- Job: keep water out where two cables enter a motor under a plastic hood, IP65, in oily workshop air.
- Datum: metal pad y = 0; front edge of the hood z = 0; x across from the middle.
- Hood: 34 × 28 mm, rear corners cut by 4.5, walls 2 mm. Its base is held 1.3 mm above the pad by four 5.2 mm feet at x = ±13, z = 10 and 22. Inside it is 30 mm wide with a roof at y = 10.8, sloping shoulders and a raked front.
- Front screw bosses: 8.2 mm across, above the front feet.
- Cables: 7 mm jackets at x = ±4, y = 6, through a front arch 3.6 mm in radius, open below.
- Pad window: 17 mm wide, z = 13.5 to 25.5, corners 3.5. A cable clamp fills the space from it forward to z = 7.85.
- Number: 20,000 a year.

Three leaks have to be closed: hood to pad, hood to cable, and the open arch. One NBR moulding does all three, so no joint between seals is left. NBR also stands oil.

The gasket follows the hood's outline and is 1.7 mm thick. The hood's feet stop at 1.3 mm, which sets the squeeze under its walls and bosses at 24% however hard the screws are tightened. Holes let the feet reach the pad, and the opening behind clears the window and the clamp.

A bulkhead closes the front of the hood up to z = 7.7. It is 0.3 mm oversize against the hood's front wall, shoulders, roof and front bosses. It ends at x = ±13, 2 mm short of the side walls; the bosses run into those walls and close the way past it. Its nose fills the arch up to y = 3.5, 0.3 mm oversize at each side. The cable holes are 6.6 mm for 7 mm jackets, so the rubber grips before the hood closes. A slide forms both holes in the mould.

The nose stops short of the jackets' middle, because at y = 6 its edge beside each jacket would be 0.6 mm thick where jacket and arch leave 0.1 mm, and would be pinched or torn. At y = 3.5, 1.83 mm of rubber goes into 1.24 mm, a squeeze of 32%, and the bulkhead seals above it, as it does over the jackets.

Under the arch the hood does not press on the gasket. With a flat underside the jackets would squeeze the rubber below them only from 2.7 to 2.5 mm, 7%, which the tolerances of moulding and cable can use up. So the underside is 0.4 mm thicker there, as wide as the nose and back to z = 7.7: 3.1 mm squeezed to 2.5 mm is 19%.

The model, in FreeCAD:

```python
"""Cable seal. A gasket for the hood, with a bulkhead that grips both cables and is squeezed between the hood's walls and front bosses; its nose fills the arch under them.
Here y = 0 is the hood's base, 1.3 above the pad."""

import math
import FreeCAD as App
import Part
from FreeCAD import Vector

HOOD_W = 34
HOOD_L = 28
HOOD_H = 11.5
HOOD_SHOULDER, HOOD_ROOF, HOOD_RAKE, HOOD_CORNER = 7.2, 15, 5.5, 4.5
HOOD_SCREWS = [(x, z) for z in (10, 22) for x in (-13, 13)]
HOOD_WALL, HOOD_BOSS_D, HOOD_FOOT_D = 2, 8.2, 5.2           # the feet stand on the pad and set the gasket's squeeze
GASKET_T, GASKET_FITTED, GRIP_END, GRIP_SQUEEZE = 1.7, 1.3, 7.7, 0.3
WINDOW_W, WINDOW_TO, WINDOW_R = 17, 25.5, 3.5
CABLE_D, CABLE_X, CABLE_Y = 7, 4, 4.7
GRIP_D = 6.6
NOSE_TOP, NOSE_W, NOSE_SOLE = 2.2, 16.2, 0.4    # higher up, its edges would be too thin; the sole thickens the gasket under the arch, where no wall presses
ALONG_Y = Vector(0, 1, 0)


def outline(corners):
    """A face through corners (x, y, z)."""
    points = [Vector(*c) for c in corners]
    return Part.Face(Part.makePolygon(points + points[:1]))


def window_plan(grow=0):
    """The gasket's opening, from the bulkhead to the window's far end, as a cutter."""
    half = WINDOW_W / 2 + grow
    window = Part.makeBox(2 * half, 2 * HOOD_H, WINDOW_TO + grow - GRIP_END, Vector(-half, -HOOD_H, GRIP_END))
    corners = [e for e in window.Edges if e.CenterOfMass.z > WINDOW_TO and abs(e.CenterOfMass.x) > WINDOW_W / 2]
    return window.makeFillet(WINDOW_R + grow, corners)


def hood_plan(y):
    half = HOOD_W / 2
    return outline([(-half, y, 0), (half, y, 0), (half, y, HOOD_L - HOOD_CORNER), (half - HOOD_CORNER, y, HOOD_L), (HOOD_CORNER - half, y, HOOD_L), (-half, y, HOOD_L - HOOD_CORNER)])


def behind_front(start, end, top):
    """The space behind the hood's raked front, from z = start at the base to z = end."""
    half = HOOD_W / 2
    lean = top * HOOD_RAKE / HOOD_H
    side = outline([(-half, 0, start), (-half, 0, end), (-half, top, end), (-half, top, start + lean)])
    return side.extrude(Vector(HOOD_W, 0, 0))


def hood_room(wall=HOOD_WALL):
    """The front of the hood's inside, between the screws and as far back as the grip."""
    half = HOOD_SCREWS[1][0]
    top = HOOD_H - wall
    run, rise = (HOOD_W - HOOD_ROOF) / 2, HOOD_H - HOOD_SHOULDER
    shoulder = HOOD_SHOULDER - wall * math.hypot(run, rise) / run    # inner shoulder's height at x = HOOD_W / 2
    edge = shoulder + (HOOD_W / 2 - half) * rise / run
    roof = HOOD_W / 2 - (top - shoulder) * run / rise
    room = outline([(-half, 0, 0), (half, 0, 0), (half, edge, 0), (roof, top, 0), (-roof, top, 0), (-half, edge, 0)]).extrude(Vector(0, 0, GRIP_END))
    front = wall * math.hypot(HOOD_RAKE, HOOD_H) / HOOD_H
    room = room.common(behind_front(front, GRIP_END, top)).removeSplitter().Solids[0]
    rounded = []
    for e in room.Edges:
        c = e.CenterOfMass
        if c.y > 0.1 and c.z < GRIP_END - 0.01 and abs(c.x) < half - 0.01:
            rounded.append(e)
    return room.makeFillet(0.8, rounded)


def cable_places():
    return [(side * CABLE_X, CABLE_Y) for side in (1, -1)]


def hood_arch(grow=0):
    """The cables' way through the front wall, up to their centres. It is open below, so that the hood comes down over them."""
    radius = CABLE_D / 2 + 0.1 + grow
    return outline([(side * (CABLE_X + radius + lean), y, 0) for side, lean, y in ((1, 0.2, -1), (1, 0, CABLE_Y), (-1, 0, CABLE_Y), (-1, 0.2, -1))])


nose = hood_arch(GRIP_SQUEEZE).extrude(Vector(0, 0, GRIP_END - 1))
nose = nose.common(behind_front(GRIP_SQUEEZE, GRIP_END - 1, NOSE_TOP))

seal = hood_room(HOOD_WALL - GRIP_SQUEEZE)
for x, z in HOOD_SCREWS[:2]:
    seal = seal.cut(Part.makeCone(HOOD_BOSS_D / 2 - GRIP_SQUEEZE, HOOD_BOSS_D / 2 - GRIP_SQUEEZE + 0.2, HOOD_H, Vector(x, 0, z), ALONG_Y))

gasket = hood_plan(-GASKET_FITTED).extrude(Vector(0, GASKET_T, 0))
for x, z in HOOD_SCREWS:
    gasket = gasket.cut(Part.makeCylinder(HOOD_FOOT_D / 2 + 0.1, 2 * HOOD_H, Vector(x, -HOOD_H, z), ALONG_Y))
gasket = gasket.cut(window_plan(0.3))

sole = Part.makeBox(NOSE_W, GASKET_FITTED + NOSE_SOLE, GRIP_END, Vector(-NOSE_W / 2, -GASKET_FITTED - NOSE_SOLE, 0))
seal = seal.fuse(nose).fuse(gasket).fuse(sole).removeSplitter()
for x, y in cable_places():
    seal = seal.cut(Part.makeCylinder(GRIP_D / 2, GRIP_END, Vector(x, y, 0)))

result = seal.removeSplitter()
Part.show(result)
```
